One housing carries the shaft of a robot's pointing arm, its motor and a slip clutch between them. It hangs under a plate.

Datum: shaft axis, motor's mounting face; lengths run toward the arm.
- Plate: 24 above the axis, with M4 clearance holes at 21 and 57, 22 to each side.
- Motor: 35 mm pilot, 2 long; four M3 screws on 36 (vertical) × 47.
- Clutch: 25 across, from 6 to 32, with a set screw at 12 and a button-head screw at 26, both tightened from below. The button head turns with the clutch and reaches 15.2 from the axis.
- A home switch, M8 × 1, looks up at the second screw.
- Shaft: 12 mm, in two 12 × 28 × 8 ball bearings between 37 and 63.
- The torso's skin starts at 79.

Loads: the clutch slips at 4 N m. A 20 N sideways tug, 445 below the axis, gives 8.9 N m across the shaft. 240 a year.

A sideways tug reaches the housing as a couple on the bearings. Their centres are 18 mm apart, so each pushes with 8.9 / 0.018 = 494 N. The seat has 10 mm of aluminium above and below it, which is plenty.

What matters more is that motor and shaft run in line. I mill a block of 6061-T6, 68 × 56 × 48 mm, and bore the 35 mm pilot and the 28 mm seat from one end. No shoulder blocks that bore, because a circlip groove on each side of the bearings holds them instead.

The wider bore is 33 mm deep and gives the clutch room to turn. Two holes from below lead to its screws. The second is tapped and then takes the home switch, so one opening does two jobs. Plate screws enter tapped holes beside the bore, where the block is solid.

The part in build123d (millimetres):

```python
"""Shoulder housing. Built along the shaft, which is its z; its x points down."""

import functools
from build123d import *

EDGE = 0.5
RUN = 0.04
SEAT = 0.01  # interference of a bearing's ring (k5 shaft, M7 bore) and of an m6 dowel
PITCH = {2.5: 0.45, 3: 0.5, 4: 0.7, 5: 0.8, 6: 1, 8: 1.25}
BEARINGS = {"6304": (20, 52, 15), "6806": (30, 42, 7), "6001": (12, 28, 8), "688": (8, 16, 5)}  # bore, outside, width
SHAFT_CLIPS = {12: (11.5, 1, 2), 20: (19, 1.2, 2.8), 30: (29, 1.5, 2.3)}  # groove, thickness, breadth: DIN 471, and at 30 the lugless SW ring, which opens to 34.6
BORE_CLIPS = {28: (29.4, 1.2, 2.9), 52: (55, 2, 4.7)}  # DIN 472
CLIP_PLAY = 0.1
SHOULDER_Z = 1120
GRUB_IN = 6
DECK_TOP = 253
UPRIGHT_L = 891
FRAME_TOP = DECK_TOP + UPRIGHT_L
HOUSING_X, HOUSING = 81, (68, 56, 2 * (FRAME_TOP - SHOULDER_Z))
HOUSING_BORE, HOUSING_SCREWS = [(35, 33), (28 - SEAT, 35)], [(x, y) for x in (102, 138) for y in (-22, 22)]
STEPPER_HOLES = (36, 47)
CLUTCH_X, CLUTCH_L = HOUSING_X + 6, 26
ARM_SPACER = [(28 - RUN, 10)]
ARM_BEARING_X = HOUSING_X + HOUSING_BORE[0][1] + 4
ARM_BEARING_END = ARM_BEARING_X + 2 * BEARINGS["6001"][2] + ARM_SPACER[0][1]
HOME_D = 8
HOME_X = CLUTCH_X + CLUTCH_L - GRUB_IN
UP = (Align.CENTER, Align.CENTER, Align.MIN)
CUT = Mode.SUBTRACT


def on(point, way, across=None):
    """A place whose z points along way."""
    return Plane(point, x_dir=across, z_dir=way).location


def corners(x, y):
    return [(x, y), (-x, y), (-x, -y), (x, -y)]


def length_of(steps):
    return sum(length for _, length in steps)


def contour(steps, way=1, edge=EDGE):
    """Points (radius, z) of a stepped outside (1) or bore (-1), with a lead-in on every edge that stands out."""
    points, z = [], 0
    for k, (d, length) in enumerate(steps):
        rise = [way * (d - steps[i][0]) / 2 if 0 <= i < len(steps) else 9 for i in (k - 1, k + 1)]
        first, last = (min(edge, 0.3 * r) if r > 0 else 0 for r in rise)
        points += [(d / 2 - way * first, z)] * bool(first) + [(d / 2, z + first), (d / 2, z + length - last)] + [(d / 2 - way * last, z + length)] * bool(last)
        z += length
    return points


def room(bore):
    """Half the section of the room in a stepped bore."""
    return Face(Wire.make_polygon([(r, 0, z) for r, z in contour(bore, -1) + [(0, length_of(bore)), (0, 0)]]))


def ring(outer, inner, z, width):
    """Section of a ring or a groove, to revolve about z."""
    return Face(Wire.make_polygon([(inner / 2, 0, z), (outer / 2, 0, z), (outer / 2, 0, z + width), (inner / 2, 0, z + width)]))


@functools.cache
def drilled(d, depth, thread=0, thread_depth=0):
    """A blind hole down from z = 0, with the drill's point."""
    mouth = [(thread / 2, 0), (thread / 2, -thread_depth), (d / 2, -thread_depth)] if thread else [(d / 2, 0)]
    points = [(0, 0), *mouth, (d / 2, -depth), (0, -depth - 0.3 * d)]
    return Solid.revolve(Face(Wire.make_polygon([(r, 0, z) for r, z in points])), 360, Axis.Z)


def tapped(d, depth):
    return drilled(d - PITCH[d], depth + 3 * PITCH[d], d, depth)


def clip_groove(d, z, way, inside=False):
    """Section of the groove for a circlip that bears at z and lies toward way."""
    groove, t, _ = (BORE_CLIPS if inside else SHAFT_CLIPS)[d]
    outer, inner = (groove, d - SEAT) if inside else (d + SEAT, groove)
    return ring(outer, inner, min(z, z + way * (t + CLIP_PLAY)), t + CLIP_PLAY)


def grid(centre, pitch):
    return [(centre[0] + u, centre[1] + v) for u, v in corners(pitch[0] / 2, pitch[1] / 2)]


def housing_grooves():
    """A circlip on each side of the bearings lets their seat be bored through, in line with the motor's pilot."""
    return [clip_groove(28, x - HOUSING_X, way, inside=True) for x, way in ((ARM_BEARING_END, 1), (ARM_BEARING_X, -1))]


long, wide, high = HOUSING
with BuildPart() as housing:
    with BuildSketch():
        RectangleRounded(high, wide, 2)
    extrude(amount=long)
    revolve(room(HOUSING_BORE), Axis.Z, mode=CUT)
    revolve(housing_grooves(), Axis.Z, mode=CUT)
    with Locations([on((x, y, 0), (0, 0, -1)) for x, y in grid((0, 0), STEPPER_HOLES)]):
        add(tapped(3, 8), mode=CUT)
    with Locations([on((-high / 2, y, x - HOUSING_X), (-1, 0, 0)) for x, y in HOUSING_SCREWS]):
        add(tapped(4, 9), mode=CUT)
    for x, d in ((CLUTCH_X + GRUB_IN, 7), (HOME_X, HOME_D)):  # the key's ways to the clutch; the second then takes the home switch
        with Locations(on((0, 0, x - HOUSING_X), (1, 0, 0))):
            Cylinder(d / 2, high, align=UP, mode=CUT)

result = housing.part
```
